A laser scanner looks out through the front of a mobile robot's base, and guests shouldn't see it. Design the window that hides it.
- The window belongs in a sunk panel that is 186 mm wide and runs from 57 to 162 mm above the floor. The panel's lower corners are cut off at 45 degrees, starting 72 mm from the middle.
- The panel's face lies 34 mm in front of the scanner's axis. The scan centre is about 125 mm above the floor, on the middle line.
- The scanner needs a free view of 65 degrees to each side and 45 degrees up, in infrared.
- The printed skirt round it will be recessed to suit, with a 4 mm ledge for adhesive.
- It meets shoes, bags and mops.
- 60 a year.

The view sets the width. With a 2 mm pane flush in the panel, its back lies 32 mm from the scanner's axis, and 65 degrees there reaches 32 x tan 65 = 69 mm from the middle. The 4 mm ledge comes on top. I take 78 mm to each side, so the clear opening is 74 mm and gives 66 degrees.

Upward, the pane uses the panel's full height. Its opening ends at 158 mm, 33 mm above the scan centre, which is just over 45 degrees straight ahead. To the sides that edge lies further off: at 65 degrees it is 32 / cos 65 = 76 mm away, and the view reaches only about 24 degrees up. That misses the need, and the panel's height allows no more while the scanner stands where it does. So I ask the designer of the scanner's bracket to bring the scanner down by 50 mm, on a longer bracket and with an angled plug, so that its scan centre is 75 mm above the floor. Its foot, 58 mm square, then stands behind the skirt's ledge, which is 3 mm thick, and would touch it: both lie 29 mm in front of the axis. The bracket must therefore also set the scanner back by 1 mm, which puts the pane's back 33 mm from the axis. To the sides, 65 degrees then reaches 33 x tan 65 = 71 mm, inside the opening's 74 mm. The upper edge lies 158 - 75 = 83 mm above the scan centre, and 45 degrees takes 33 / cos 65 = 78 mm. The pane stays as it is. But so low down, the scanner's foot would run into the motors of the front wheels, which have only 52 mm between them. The bracket can't cure that, so I also ask the designer of the base for motors that are 5 mm shorter: 52 + 2 x 5 = 62 mm leaves the foot 2 mm on each side. Until both bracket and motors are changed, the view up to the sides misses the need.

The material is polycarbonate dyed black, of a grade that passes infrared: dark to the eye and clear to the scanner. It has a hard coat outside against grit from the mops. It is milled from flat sheet, so no mould is needed; a laser would char it. The lower corners follow the panel's 45 degree cut, and all corners are rounded at 6 mm. There are no screw holes, since the ledge takes adhesive all round.

Acrylic could be laser-cut, but it doesn't meet the need as to shoes. It is brittle: notched, it takes about 2 kJ/m2 where polycarbonate takes over 50, and a kick can crack a 2 mm pane of it across an opening of 148 x 97 mm. Polycarbonate in turn cracks under solvents, so the adhesive on the ledge must be free of them.

CAD program (FreeCAD, mm):

```python
"""Lidar pane. Black to the eye, and clear to the lidar's infrared.

Milled from polycarbonate sheet, with the hard coat on the front.

z = 0 is the floor and x = 0 the middle line. The front faces -Y, and the scanner's axis stands at y = -272.
"""

import math
import FreeCAD as App
import Part
from FreeCAD import Vector

BASE_FRONT = -310
SKIRT_INSET = 2
FASCIA_PANEL = (57, 162, 72, 93, 2)
PANE_HALF = 78
PANE_T = 2


def belt(*wheels):
    """The outline that runs anticlockwise round circles (x, z, r), as seen from the front."""
    wheels = [(Vector(x, 0, z), r) for x, z, r in wheels]
    normals = []
    for (a, ra), (b, rb) in zip(wheels, wheels[1:] + wheels[:1]):
        normals.append(math.atan2((b - a).z, (b - a).x) + math.acos((rb - ra) / (b - a).Length))

    def touch(angle, centre, r):
        return centre - Vector(math.cos(angle), 0, math.sin(angle)) * r

    edges = []
    for k, (centre, r) in enumerate(wheels):
        before, after = normals[k - 1], normals[k]
        sweep = (after - before) % math.tau
        start, middle, end = [touch(angle, centre, r) for angle in (before, before + sweep / 2, after)]
        edges.append(Part.Arc(start, middle, end).toShape())
        edges.append(Part.LineSegment(end, touch(after, *wheels[(k + 1) % len(wheels)])).toShape())
    return Part.Face(Part.Wire(edges))


def fascia_outline(half, top):
    """The sunk panel with its chamfered lower corners, as far as it reaches to that width and height."""
    low, _, foot, *_ = FASCIA_PANEL
    side = [(foot - 3, low + 6, 6), (half - 6, low + 3 + half - foot, 6), (half - 6, top - 6, 6)]
    return belt(*side, *[(-x, z, r) for x, z, r in side[::-1]])


def pane_faces():
    """Along Y: the floor of the sunk panel, and the pane's back."""
    floor = BASE_FRONT + SKIRT_INSET + FASCIA_PANEL[4]
    return floor, floor + PANE_T


outline = fascia_outline(PANE_HALF, FASCIA_PANEL[1])
pane = outline.translated(Vector(0, pane_faces()[1], 0)).extrude(Vector(0, -PANE_T, 0))

result = pane
Part.show(result)
```
